Front half of the head shell of a child-like lobby robot; it carries the forehead camera. Datum: the neck's vertical axis and the nod axis crossing it. Sizes are mm.

- Rear half: joint plane 8 behind the neck, outline 198 wide and 194 high. Its four screw tubes end 30 ahead, at ±48 / 133 up and ±81 / 83 up.
- Camera: 32 square board, front face 72 ahead, 94 up, screws on a 28 square. The lens, 27 across, reaches 92 ahead; a trim ring with a 30.8 spigot and 36 flange surrounds it.
- Touch board: screws at ±11, 30 ahead, 143 up. Its foil inside the crown must feel a hand through the wall.
- Face mask and visor: fill an opening 118 wide at the chin, under an arch of radius 165 that peaks 66 up. The mask's edge peaks 57 up; the visor, a trim 9 high, is glued to this half above it.
- Ear cups: 75 across, centred ±95 and 18 up on the joint plane, facing 22° downward.
- Headband: glued to this half and lying across the joint; 4.9 pegs at ±26 on the joint plane, down to 151 up.
- 50 N hand on the crown; 500 a year.

A smooth double-curved shell at 500 a year suits moulded ABS, and the plastic lets the touch foil sense through it. The wall is 2.5 mm. The outline is widest at the joint and closes toward the forehead, 101 mm ahead of the joint, so the half leaves its mould forward.

Four bosses, 6.2 mm at their faces, meet the rear half's screw tubes, and a short spigot on each centres it. Beside the crown, lips 2 mm high reach under the rear half's rim and keep it from sinking when a hand presses there. They don't hold this half up: that falls to the headband, glued on across the joint, and to the screwed bosses. Six thinner bosses, 4.6 mm, hold the camera and touch boards.

The camera looks through a 31 mm hole with a shallow seat for its ring. Half of each ear cup's barrel is moulded on. The face opening is cut to the visor's arch, with its sides drafted forward. Half-round notches at the joint take the headband's pegs.

The part in FreeCAD (millimetres):

```python
"""Helmet front. It faces -y, and +x is the robot's left.
z counts from the ground under the wheels, so the brief's datum, where the nod axis crosses the neck's, is at (0, 0, 619)."""

import math
import FreeCAD as App
import Part
from FreeCAD import Vector

LEFT, RIGHT = 1, -1  # the way along x of each side
FORWARD = Vector(0, -1, 0)
WALL = 2.5
DRAFT = math.tan(math.radians(1.5))
SEAM, SEAM_DEPTH = 1.2, 0.7  # panel lines
LIP, LIP_HIGH = (1.3, 2.35), 2  # the half-lap where two shells meet, from their outer face
HEAD_Y = 8  # parting of the helmet
HELMET = [(0, 779), (26, 776), (51, 768), (74, 753), (90, 733), (97, 713), (99, 692), (97, 671), (93, 647), (84, 623), (72, 604), (54, 591), (28, 586), (0, 585)]
HELMET_DEPTH = 101
CAMERA_Z, CAMERA_LINE = 713, 44  # and the diameter of the panel line round it
CROWN_AT, CROWN_D, CROWN_HALF = Vector(0, -4, 771.5), 68, 30  # the curved line across the crown is a low step
BROW_Z = 677
BROW_SEAT = (8, 165)  # rise above BROW_Z and radius of the arch in the helmet, which widens toward the front
CHEEK = [(-44, 652), (-20, 596)]  # (y, z) of the cheek guards' front edge
CHIN_HALF = 59
EAR_AT, EAR_TILT, EAR_D = (95, HEAD_Y, 637), 22, 75


def both(half):
    """A whole outline from its left half, which starts and ends on the centre line."""
    return [*half, *((-x, z) for x, z in half[-2:0:-1])]


def grid(width, height, at=(0, 0)):
    return [(at[0] + i * width / 2, at[1] + j * height / 2) for i in (-1, 1) for j in (-1, 1)]


def flowing(points, y=0):
    """A smooth closed outline through points (x, z) at y."""
    curve = Part.BSplineCurve()
    curve.interpolate(Points=[Vector(x, y, z) for x, z in points], PeriodicFlag=True)
    return curve.toShape()


def inset(points, by, count=36):
    """Points of a smooth outline, moved inward."""
    line = flowing(points)
    params = [line.getParameterByLength(line.Length * k / count) for k in range(count)]
    spots = [(line.valueAt(u), line.tangentAt(u)) for u in params]
    turn = math.copysign(1, sum(p.x * t.z - p.z * t.x for p, t in spots))
    return [(p.x - turn * by * t.z, p.z + turn * by * t.x) for p, t in spots]


def peg(start, way, length, d, draft=0):
    """A round pin or hole that widens from its start by its draft in degrees."""
    if draft:
        return Part.makeCone(d / 2, d / 2 + length * math.tan(math.radians(draft)), length, start, way)
    return Part.makeCylinder(d / 2, length, start, way)


def block(x, y, z):
    return Part.makeBox(x[1] - x[0], y[1] - y[0], z[1] - z[0], Vector(x[0], y[0], z[0]))


def dome(outline, pole, depth, n, wall=0, flat=0.1):
    """A crowned body over a smooth outline, ending in a flat at its pole; n = 2 is an ellipsoid, 4 a cushion. With a wall: the room inside."""
    points, high = inset(outline, wall), depth - wall
    reach = sum(math.dist(p, pole) for p in points) / len(points)
    lean = 2 * DRAFT * high / reach
    turns = [math.acos(flat ** (n / 2)) * (k / 300) ** 2 for k in range(301)]
    rises = [(math.sin(t) / math.sin(turns[-1])) ** (2 / n) for t in turns]
    fine = [(math.cos(t) ** (2 / n) * (1 - lean * h), high * h) for t, h in zip(turns, rises)]
    run = [0]
    for a, b in zip(fine, fine[1:]):
        run.append(run[-1] + math.hypot((a[0] - b[0]) * reach, a[1] - b[1]))
    levels = [min(zip(run, fine), key=lambda r: abs(r[0] - run[-1] * k / 10))[1] for k in range(11)]
    levels[0] = (1 + lean / high, -1) if wall else levels[0]
    wires = []
    for s, h in levels:
        scaled = [(pole[0] + s * (u - pole[0]), pole[1] + s * (v - pole[1])) for u, v in points]
        wires.append(Part.Wire([flowing(scaled, HEAD_Y - h)]))
    return Part.makeLoft(wires, True, False, False, 8)


def ring_seam(start, way, d, skin):
    """A round panel line, sunk as far as the given skin."""
    return peg(start, way, 30, d, 0.6).cut(peg(start, way, 30, d - 2 * SEAM, -0.6)).cut(skin)


def lap(spans):
    """Along the shell's rim, within spans of (x, z): the lip that the front half adds."""
    corners = [(-200, 500), (200, 500), (200, 900), (-200, 900), (-200, 500)]
    sheet = Part.Face(Part.makePolygon([Vector(x, HEAD_Y, z) for x, z in corners]))
    outer, inner = (sheet.common(helmet_dome(by)) for by in LIP)
    rim = outer.cut(inner).Faces[0].extrude(Vector(0, LIP_HIGH, 0))
    return [rim.common(block(sorted(x), (HEAD_Y - 1, HEAD_Y + LIP_HIGH + 1), z)) for x, z in spans]


def each_side(*spans):
    return [((side * x0, side * x1), z) for side in (LEFT, RIGHT) for (x0, x1), z in spans]


def one(shape):
    """The main body of a shape, without the crumbs that a cut leaves."""
    return max(shape.Solids, key=lambda s: s.Volume)


def ear_placement(side):
    turn = App.Rotation(Vector(0, 1, 0), side * (90 + EAR_TILT)) * App.Rotation(Vector(0, 0, 1), 90)
    return App.Placement(Vector(side * EAR_AT[0], *EAR_AT[1:]), turn)


def helmet_dome(wall=0):
    return dome(both(HELMET), (0, CAMERA_Z), HELMET_DEPTH, 2.25, wall, 0.17)


def helmet_form(wall=0):
    """The helmet with the barrels of both ear cups."""
    r, past = EAR_D / 2 - wall, 1 if wall else 0
    half_space = block((-500, 500), (-500, HEAD_Y + past), (-500, 1000))
    barrels = []
    for side in (LEFT, RIGHT):
        barrel = Part.makeCone(r + 2, r, 30 + past, Vector(0, 0, -30))
        barrel.Placement = ear_placement(side)
        barrels.append(barrel.common(half_space))
    return helmet_dome(wall).multiFuse(barrels).removeSplitter()


def brow_arch():
    """All that lies under the visor's arch."""
    rise, r = BROW_SEAT
    return peg(Vector(0, 10, BROW_Z + rise - r), FORWARD, 140, 2 * r, 0.6)


def cheek_line():
    """All that lies in front of the cheek guards."""
    (y0, z0), (y1, z1) = CHEEK
    corners = [(y0, z0 + 60), (y0, z0), (y1 + (y1 - y0) / 2, z1 + (z1 - z0) / 2), (-140, 560), (-140, z0 + 60), (y0, z0 + 60)]
    return Part.Face(Part.makePolygon([Vector(-110, y, z) for y, z in corners])).extrude(Vector(220, 0, 0))


def chin_opening():
    """Widens toward the front."""
    back, front = HEAD_Y + 3, -70
    wide = CHIN_HALF + (back - front) * DRAFT
    corners = [(-CHIN_HALF, back), (-wide, front), (wide, front), (CHIN_HALF, back), (-CHIN_HALF, back)]
    return Part.Face(Part.makePolygon([Vector(x, y, 560) for x, y in corners])).extrude(Vector(0, 0, 70))


def boss(at, d=6.2, length=70):
    return peg(at, FORWARD, length, d, 0.6)


def spigot(at):
    """Locates a boss in the rear half's screw tube."""
    return peg(at - FORWARD * 1.8, FORWARD, 2, 4.7, 1)


def pilot(at, depth=10.5, d=2.45):
    return peg(at - FORWARD * 2, FORWARD, depth + 2, d, -0.55)


HELMET_LAPS = each_side(((32, 110), (686, 790)))
HELMET_POSTS = [Vector(side * x, -30, z) for side in (LEFT, RIGHT) for x, z in ((48, 752), (81, 702))]
CAMERA_Y, CAMERA_SEAT = -72, -91.6
CAMERA_POSTS = [Vector(x, CAMERA_Y, z) for x, z in grid(28, 28, (0, CAMERA_Z))]
TOUCH_AT = (0, -30, 762)  # under the crown, ahead of the nod's axis
TOUCH_POSTS = [Vector(x, TOUCH_AT[1], TOUCH_AT[2]) for x in (-11, 11)]
BAND_PEGS = [Vector(side * 26, HEAD_Y, 768) for side in (LEFT, RIGHT)]


def head_notches():
    """The holes for the headband's pegs."""
    return [peg(at, Vector(0, 0, 1), 14, 5.3) for at in BAND_PEGS]


def camera_seat():
    hole = Part.makeCylinder(15.5, 7, Vector(0, CAMERA_SEAT + 6, CAMERA_Z), FORWARD)
    flare = Part.makeCone(24, 18.3, 2.2, Vector(0, CAMERA_SEAT - 2.2, CAMERA_Z), Vector(0, 1, 0))
    return [hole, flare]


small = CAMERA_POSTS + TOUCH_POSTS
crown = block((-CROWN_HALF, CROWN_HALF), (-CROWN_D, CROWN_AT.y), (CROWN_AT.z, HELMET[0][1]))
crown = crown.cut(peg(CROWN_AT, Vector(0, 0, 1), 10, CROWN_D))

room = helmet_form(WALL).cut([*map(boss, HELMET_POSTS), *(boss(at, 4.6) for at in small)])
piece = helmet_form().cut(room)
piece = piece.multiFuse([*map(spigot, HELMET_POSTS), *lap(HELMET_LAPS)])
piece = piece.cut([*(pilot(at, 15) for at in HELMET_POSTS), *(pilot(at, 9, 1.85) for at in small)])
for tool in [brow_arch().common(cheek_line()), chin_opening(), *camera_seat(), crown, *head_notches()]:
    piece = piece.cut(tool)
piece = piece.cut(ring_seam(Vector(0, CAMERA_Y, CAMERA_Z), FORWARD, CAMERA_LINE, helmet_dome(SEAM_DEPTH)))

result = one(piece)
Part.show(result)
```
